- Purpose: join a rubber foot to the end of an aluminium leg tube, on a wearable chair.
- Tube: 16 mm outside, with a seat reamed to 12.2 mm, 17 mm deep from its end face.
- Rubber: a 27 mm ball with its centre 17 mm beyond the tube's end, and a 20 mm neck that runs up to the tube. It is moulded and bonded straight on to this part.
- Load: 736 N from the floor through the ball's centre, leaning up to 41° from the tube's axis.
- It must never pull out or let the ball fold over.
- The foot swings with every step, so grams count.
- Wet floors, dust and sweat.
- 4,000 pieces each year.

If the core ended at the tube, the ball would fold sideways under a leaning load. So it runs at the tube's full 16 mm, through the neck and 8 mm past the ball's centre, and ends in a nose with a 7.5 mm radius. That leaves 5.5 mm of rubber below the nose and no sharp edge to cut it.

A 12.24 mm stem, 15 mm long, is pressed into the 12.2 mm seat up to a shoulder, and the shoulder passes the thrust to the tube's end. The sideways part of the load is 736 × sin 41° = 483 N at 17 mm, or 8.2 N·m. Over the stem's 100 mm³ that makes 82 MPa, little for 7075-T6.

This leaves room for a 10 mm bore, 34 mm deep from the stem's end, which takes out about 7.5 g. The part is turned and left without anodising, for the rubber's bonding agent.

The part in FreeCAD (millimetres):

```python
"""Foot core. It reaches past the middle of the ball. Its stem is pressed into the tube up to the shoulder.

The origin is the ball's centre, with Z toward the tube, whose end face lies at Z = 17."""

import math
import FreeCAD as App
import Part
from FreeCAD import Vector

LEAD_IN = 0.3
TIGHT = 0.02
TUBE_D = 16
FOOT_NECK = 17
CORE_NOSE_R, CORE_SEAT, CORE_STEM, CORE_BORE = 7.5, 12.2, 15, (10, 34)  # the rubber is vulcanised on to a core of the tube's diameter

STEM_R = (CORE_SEAT + 2 * TIGHT) / 2
TOP = FOOT_NECK + CORE_STEM

# The nose's arc is centred at (nose, -nose) in the XZ plane
nose = TUBE_D / 2 - CORE_NOSE_R
middle = nose + CORE_NOSE_R * math.cos(math.radians(45))
nose_start = Vector(nose, 0, -TUBE_D / 2)
nose_end = Vector(TUBE_D / 2, 0, -nose)

arc = Part.Arc(nose_start, Vector(middle, 0, -middle), nose_end).toShape()
lines = Part.makePolygon([
    nose_end,
    Vector(TUBE_D / 2, 0, FOOT_NECK),
    Vector(STEM_R, 0, FOOT_NECK),
    Vector(STEM_R, 0, TOP - 1),
    Vector(STEM_R - LEAD_IN, 0, TOP),
    Vector(0, 0, TOP),
    Vector(0, 0, -TUBE_D / 2),
    nose_start,
])
profile = Part.Face(Part.Wire([arc] + lines.Edges))

core = profile.revolve(Vector(0, 0, 0), Vector(0, 0, 1), 360)
bore = Part.makeCylinder(CORE_BORE[0] / 2, CORE_BORE[1], Vector(0, 0, TOP - CORE_BORE[1]))
core = core.cut(bore)

result = core
Part.show(result)
```
